A tiny brushed motor drives a gear train, and this is the pinion on its shaft. Take heights from the end of the shaft, upward positive.

The shaft is 1.0 mm, with a flat 0.4 mm from its axis over the last 1.7 mm. The mating wheel has 61 teeth, module 0.2, shift −0.75, at 7.05 mm centres, and lies between −0.8 and +0.2. The ratio is 6.1:1. A plastic hood encloses the pinion: 3.0 mm bore, ceiling at +0.7. The motor's boss ends at −2.2.

It runs at 14,500 rpm, reverses constantly, and passes 8 mN·m at stall. It must not slip or creep along the shaft. Retaining compound is available. Nothing under module 0.3 can be hobbed here. 50,000 a year.

Ten teeth give the ratio and, at 2.52 mm over the tips, clear the hood's bore. A shift of +0.4 all but removes the undercut at their roots.

Only 0.32 mm of steel is left between root and shaft, so I avoid a press fit, which would strain that rim. Instead the socket is D-shaped, 1.02 mm across, and the shaft's flat takes the torque. The 0.02 mm gap is for retaining compound.

The socket is blind and 1.5 mm deep. It stops on the shaft's end, which sets the height without a gauge. Above it, 0.4 mm of closed end remains, 0.3 short of the ceiling. The total length of 1.9 mm covers the wheel's 1.0 mm face with some to spare at both ends.

Teeth this fine are beyond our hobs, and the keyed socket needs forming too. Metal injection moulding makes both at once in 42CrMo4, which is then hardened.

The model, in build123d:

```python
"""Motor pinion. Hardened. Its blind socket is keyed on the shaft's flat and stops on the shaft's end, so that no press strains the rim.
Origin: the middle of the socket's open end, 1.5 below the end of the shaft."""

import math
from collections import namedtuple
from build123d import *

SMALL_LEAD_IN = 0.2
Gear = namedtuple("Gear", "module teeth shift tip_d")
PRESSURE_ANGLE = 20
BACKLASH = 0.01  # off each tooth; the wheels' shifts give the rest
MOTOR_PINION = Gear(0.2, 10, 0.4, 2.52)
PLAY = 0.05
PIN_CHAMFER = 0.1
MOTOR_SHAFT_D = 1.0
MOTOR_SHAFT_FLAT = 0.4
PINION_FACE = 1.9
PINION_SOCKET = 1.5
PINION_GAP = 0.02


def polar(radius, degrees):
    return radius * math.cos(math.radians(degrees)), radius * math.sin(math.radians(degrees))


def gear_outline(plane, gear, turn=0.0, solid_gaps=()):
    """Involute teeth with fully rounded roots, the first centred on +x before the turn. Gap k follows tooth k."""
    pressure = math.radians(PRESSURE_ANGLE)
    pitch_r = gear.module * gear.teeth / 2
    base_r, root_r, tip_r = pitch_r * math.cos(pressure), pitch_r - (1.25 - gear.shift) * gear.module, gear.tip_d / 2
    thickness = gear.module * (math.pi / 2 + 2 * gear.shift * math.tan(pressure)) - BACKLASH

    def half_tooth(radius):
        roll = math.acos(min(1.0, base_r / radius))
        return math.degrees(thickness / (2 * pitch_r) + math.tan(pressure) - pressure - math.tan(roll) + roll)

    # The root is one arc that touches the root circle and blends into both flanks
    step, centre_r = 360 / gear.teeth, root_r
    for _ in range(40):
        half_gap = math.radians(step / 2 - half_tooth(centre_r))
        centre_r = root_r + base_r * half_gap
    unwound = math.sqrt(max(centre_r ** 2 - base_r ** 2, 0)) - (centre_r - root_r)
    below_base = math.radians(step / 2 - half_tooth(base_r))
    blend_r = math.hypot(base_r, unwound) if unwound > 0 else root_r * math.cos(below_base) / (1 - math.sin(below_base))

    flank = [(r, half_tooth(r)) for r in (blend_r + (tip_r - blend_r) * k / 4 for k in range(5))]
    gaps = [k for k in range(gear.teeth) if k not in solid_gaps]
    with BuildSketch(plane) as outline:
        with BuildLine():
            for gap, following in zip(gaps, gaps[1:] + [gaps[0] + gear.teeth]):
                at, land_end = turn + gap * step, turn + following * step
                falling = [polar(r, at + a) for r, a in reversed(flank)]
                rising = [polar(r, at + step - a) for r, a in flank]
                Spline(*falling)
                ThreePointArc(falling[-1], polar(root_r, at + step / 2), rising[0])
                Spline(*rising)
                ThreePointArc(rising[-1], polar(tip_r, (at + step + land_end) / 2), polar(tip_r, land_end + flank[-1][1]))
        make_face()
    return outline.sketch


def turned(*points):
    """Half a section through the z axis, as (radius, height), ready to revolve."""
    with BuildSketch(Plane.XZ) as half:
        Polygon(*points, align=None)
    return half.sketch


tip_r = MOTOR_PINION.tip_d / 2
with BuildPart() as pinion:
    extrude(gear_outline(Plane.XY, MOTOR_PINION, turn=180 / MOTOR_PINION.teeth), PINION_FACE)
    revolve(turned((tip_r - SMALL_LEAD_IN, PINION_FACE), (tip_r + PLAY, PINION_FACE), (tip_r + PLAY, PINION_FACE - SMALL_LEAD_IN - PLAY)), mode=Mode.SUBTRACT)
    with BuildSketch():
        Circle((MOTOR_SHAFT_D + PINION_GAP) / 2)
        with Locations((MOTOR_SHAFT_FLAT + PINION_GAP / 2, 0)):
            Rectangle(MOTOR_SHAFT_D, MOTOR_SHAFT_D, align=(Align.MIN, Align.CENTER), mode=Mode.SUBTRACT)
    extrude(amount=PINION_SOCKET, mode=Mode.SUBTRACT)
    chamfer(pinion.faces().sort_by(Axis.Z)[0].inner_wires()[0].edges(), PIN_CHAMFER)

result = pinion.part
```
